- Purpose: hold down the front part of a battery that slides in underneath.
- Datum: the battery's top face and its centre line. The battery is 130 mm wide and weighs 7 kg.
- Two pillars, 12 mm in diameter with M5 threads, stand 146 mm apart across the battery. Their tops are 4.5 mm above its top face.
- A self-adhesive foam strip, 120 x 25 mm and 6 mm thick when free, goes between this part and the battery.
- Frame posts before and behind leave 94 mm along the battery. The pillars' centres are 22 mm behind the front posts.
- Load: 210 N upward if the robot falls over, spread along the foam.
- Indoor air. 150 pieces a year.

The pillars set the height: the 6 mm foam is squeezed to 4.5 mm and holds the battery without rattle, while it can still slide. What is left to choose is a beam between two screws.

A flat bar of 4 mm steel, 25 mm wide like the foam, does this. With 210 N spread over 120 mm, the moment at mid-span is 105 x (73 - 30) = 4,515 N mm. The section modulus is 25 x 4² / 6 = 67 mm³, so the stress is 68 MPa, under a third of the steel's yield strength.

The bar is 164 mm long, which leaves 9 mm beyond the centre of each 5.5 mm hole. It is laser-cut, with 5 mm corners, then tumbled and zinc plated. It needs no bend.

The model, in build123d:

```python
"""Battery bar. z = 0 is its underside, 4.5 mm above the battery's top face; x = 0 is the battery's centre line.
y = 0 is midway between the frame posts, and the front is toward -y."""

from build123d import *

CLEAR = {1.6: 1.8, 2: 2.4, 2.5: 2.9, 3: 3.4, 4: 4.5, 5: 5.5, 6: 6.6, 8: 9, 10: 11}  # ISO 273 medium
SIDES = (-1, 1)
STEEL_T = 4
CLAMP_X = 73
CLAMP_Y = -25
CLAMP_W = 25
CLAMP_END = 9


def pair(dx, z=0):
    return [Pos(s * dx / 2, 0, z) for s in SIDES]


def on(frames, places):
    """Each of the places in each of the frames."""
    return [f * p for f in (frames if isinstance(frames, list) else [frames]) for p in (places if isinstance(places, list) else [places])]


CLAMP_HOLES = on(Pos(0, CLAMP_Y, 0), pair(2 * CLAMP_X))


def holes(places, d, depth=None):
    with Locations(*places):
        Hole(d / 2, depth)


with BuildPart() as bar:
    with BuildSketch():
        with Locations((0, CLAMP_Y)):
            RectangleRounded(2 * (CLAMP_X + CLAMP_END), CLAMP_W, 5)
    extrude(amount=STEEL_T)
    holes(CLAMP_HOLES, CLEAR[5])

result = bar.part
```
